- Function: the rear half of a folding grabber's pole, between the hinge and the handle. A cord runs inside on the axis.
- Datum: the tube's hinge end, x toward the handle, in mm.
- Outside: a locking sleeve with a bore 14.3 square, corners R3, slides along it and must not turn. The handle's seat is 14.2 square, R3, from x = 178.5 to a floor at 206.
- The handle has a 3.5 mm hole through its far side at x = 188.5.
- Inside: a nylon hinge plug fills the first 38. It will be made to suit your bore, which must be at least 11 square. It can have recesses in its top and far faces at x = 32. At the other end a cord guide, also made to suit, enters 7; its flange, 2.5 thick, lies between the tube's end and the floor of the handle's seat.
- Load: 10 N at the jaws, 600 ahead of the handle's nose, from any side. The plug must not pull out.
- Damp use, handled daily, as light as practical.
- 200,000 a year.

The sleeve and the handle's seat set the outside: 14 mm square with R3 corners, which also keeps the sleeve from turning. What is left to choose is the wall, the material and the way the ends are held.

I use extruded aluminium 6063-T6 with a 1 mm wall. The load bends it with 10 × 0.6 = 6 N·m, and at a section modulus of about 181 mm³ that is 33 MPa. Across the corners the modulus is only about 146 mm³, which makes it 41 MPa. Even three times as much at the rivet hole is below a yield of about 170 MPa. The bore is 12 mm, so the plug gets more than its minimum room. Anodising deals with damp and wear.

The tube is sawn to 203.5 mm and drilled 3.3 mm on the far side at x = 188.5 for a blind rivet. At x = 32 two dimples, 0.9 mm deep, are pressed into the plug's recesses at assembly, one on top and one on the far side. They lock the plug without another fastener.

The part in OpenSCAD (millimetres):

```openscad
// Rear tube.

$fn = 96;

HANDLE_X = 196;
TUBE = 14;
TUBE_R = 3;
TUBE_WALL = 1;
BORE = TUBE - 2 * TUBE_WALL;
BORE_R = TUBE_R - TUBE_WALL;
SEAT_DEPTH = 25;
BLIND_IN = 10;
BLIND_HOLE = 3.3;
DIMPLE_IN = 32;
DIMPLE = [5, 2.6, 0.9];  // across the rim, across the floor, deep
TUBE_X = 17.5;
REAR_LENGTH = HANDLE_X + SEAT_DEPTH - TUBE_X;

eps = 0.01;

module rounded_square(size, r) {
    offset(r = r) square(size - 2 * r, center = true);
}

// sinks along +z from its rim at z = 0, with a lip of eps behind the rim
module dimple(rim, floor, depth) {
    rotate_extrude()
        polygon([
            [0, -eps],
            [rim / 2, -eps],
            [rim / 2, 0],
            [floor / 2, depth],
            [0, depth]
        ]);
}

// one on the +y side and one on the -z side, with their rims at distance d from the axis
module dimples(d) {
    translate([DIMPLE_IN, d, 0])
        rotate([90, 0, 0])
            dimple(DIMPLE[0], DIMPLE[1], DIMPLE[2]);
    translate([DIMPLE_IN, 0, -d])
        dimple(DIMPLE[0], DIMPLE[1], DIMPLE[2]);
}

module pole(length) {
    rotate([90, 0, 90])
        linear_extrude(height = length)
            difference() {
                rounded_square(TUBE, TUBE_R);
                rounded_square(BORE, BORE_R);
            }
}

module blind_hole(length) {
    translate([length - SEAT_DEPTH + BLIND_IN, 0, -TUBE / 2 - eps])
        cylinder(d = BLIND_HOLE, h = 2 * TUBE_WALL + eps);
}

difference() {
    union() {
        pole(REAR_LENGTH);
        // staked into the plug, on top and on the far side
        dimples(BORE / 2);
    }
    blind_hole(REAR_LENGTH);
    dimples(TUBE / 2);
}
```
